An operator lifts a round knob on a transformer's cover and turns it to choose a voltage tapping. The knob needs a top that covers its mechanism and gives fingers something to lift by.

- The knob is 100 mm across. Its upper 12 mm is a neck of 80 mm diameter; the neck's flat top is the datum.
- Two M4 threads, 10 mm deep, lie in that face, 32 mm to each side of the axis.
- With the knob down, a 28 mm washer and a screw head stand up to 15 mm above the datum on the axis. They stay still as the knob rises.
- A bracket stands 81 mm from the axis; fingers must fit between.
- Lifting force about 30 N. Indoors, gloved hands.
- One per transformer: 200 a year.

Lifting works by overhang. A disc 100 mm across on the 80 mm neck leaves a 10 mm lip all round, over a 12 mm groove for the fingertips. It stays flush with the knob, which leaves 31 mm to the bracket for the hand.

The disc is 18 mm thick because of what it hides. A hollow 32 wide and 16 deep clears the washer by 2 mm all round and the screw head by 1 mm, under a 2 mm roof. Lifting only adds clearance.

Two M4 screws sit in counterbores 6 mm deep, so their heads lie 2 mm below the surface and cannot catch a glove. The top edge is rounded to 5 mm for the same reason.

At 200 a year a mould is not worth its price. The cap is turned from aluminium bar, drilled and powder coated.

The part in build123d (millimetres):

```python
"""Handle cap."""

from build123d import *

HANDLE_D = 100
HANDLE_CAP_H = 18
CAP_SCREW_R = 32
CAP_SCREW_SINK = 6
CAP_HOLLOW_D = 32
CAP_ROOF = 2
CAP_SCREW_HOLE = 4.5
CAP_SCREW_SINK_D = 8
SIDES = (-1, 1)
ON = (Align.CENTER, Align.CENTER, Align.MIN)
CUT = Mode.SUBTRACT

with BuildPart() as part:
    Cylinder(HANDLE_D / 2, HANDLE_CAP_H, align=ON)
    fillet(part.edges().sort_by(Axis.Z)[-1], 5)
    Cylinder(CAP_HOLLOW_D / 2, HANDLE_CAP_H - CAP_ROOF, align=ON, mode=CUT)
    with Locations(*[(s * CAP_SCREW_R, 0, HANDLE_CAP_H) for s in SIDES]):
        CounterBoreHole(CAP_SCREW_HOLE / 2, CAP_SCREW_SINK_D / 2, CAP_SCREW_SINK)

result = part.part
```
